Design the rim between a gearbox and the bonded tyre of a driven vehicle wheel. Take the gearbox's output face as zero, outward positive.

- Output: a pilot of 31.5 mm, 4 mm high, and six M6 threads, 12 mm deep, on a 50 mm circle.
- Gearbox housing: a fixed flange of 118 mm diameter behind the face. Its screw heads come to -3 mm.
- Tyre: polyurethane, 200 mm outside, 15 mm thick, from -6 to +38 mm.

The wheel carries up to 2.3 kN over bumps and passes 60 N·m at peak. Worn tyres are changed on site from outside, with the gearbox left in place. It runs in a cleanroom and must not rust or flake. 400 a year.

The tyre fixes a 170 x 44 mm drum, and the output fixes a bolted centre. I turn both from one piece of 6061 bar and anodise it, so there is no paint to flake and no weld to run out of true.

A 10 mm web lies on the output face, with a 31.6 mm bore over the pilot and six 6.6 mm holes. With about 6 kN in each screw and a friction of 0.15, the joint passes 6 x 6,000 x 0.15 x 0.025 = 135 N·m, over twice the peak.

The web stands 3 mm clear of the housing's screw heads. Toward the vehicle the drum reaches back 6 mm, but only outside 132 mm diameter, so it passes round the fixed flange with 7 mm to spare. The outer side is hollowed to 154 mm diameter, 28 mm deep. That leaves 8 mm under the tyre and opens the screws to a key from outside.

The part in CadQuery (millimetres):

```python
"""Wheel rim. z points outward, and the gearbox's output face lies at z = 17, not at zero."""

import cadquery as cq

WHEEL_W = 44
WHEEL_Y = 278
RIM_D = 170
WHEEL_CIRCLE = 50
WHEEL_WEB = 10
DRIVE_FACE = 17
ROCKER_Y = 261
ROCKER_T = 12
CLEAR = {2.5: 2.9, 3: 3.4, 4: 4.5, 5: 5.5, 6: 6.6, 8: 9, 10: 11}  # ISO 273 medium

RIM_Z = WHEEL_Y - ROCKER_Y - ROCKER_T / 2
RIM_PROFILE = [
    (15.8, DRIVE_FACE + 0.5),
    (15.8 + 0.5, DRIVE_FACE),
    (66, DRIVE_FACE),
    (66, RIM_Z + 1),
    (66 + 1, RIM_Z),
    (RIM_D / 2 - 1, RIM_Z),
    (RIM_D / 2, RIM_Z + 1),
    (RIM_D / 2, RIM_Z + WHEEL_W - 1),
    (RIM_D / 2 - 1, RIM_Z + WHEEL_W),
    (77 + 1, RIM_Z + WHEEL_W),
    (77, RIM_Z + WHEEL_W - 1),
    (77, DRIVE_FACE + WHEEL_WEB),
    (15.8 + 0.5, DRIVE_FACE + WHEEL_WEB),
    (15.8, DRIVE_FACE + WHEEL_WEB - 0.5),
]

holes = (
    cq.Workplane("XY", origin=(0, 0, DRIVE_FACE))
    .polarArray(WHEEL_CIRCLE / 2, 0, 360, 6)
    .circle(CLEAR[6] / 2)
    .extrude(WHEEL_WEB)
)

result = (
    cq.Workplane("XZ")
    .polyline(RIM_PROFILE)
    .close()
    .revolve(360, (0, 0, 0), (0, 1, 0))
    .cut(holes)
)
```
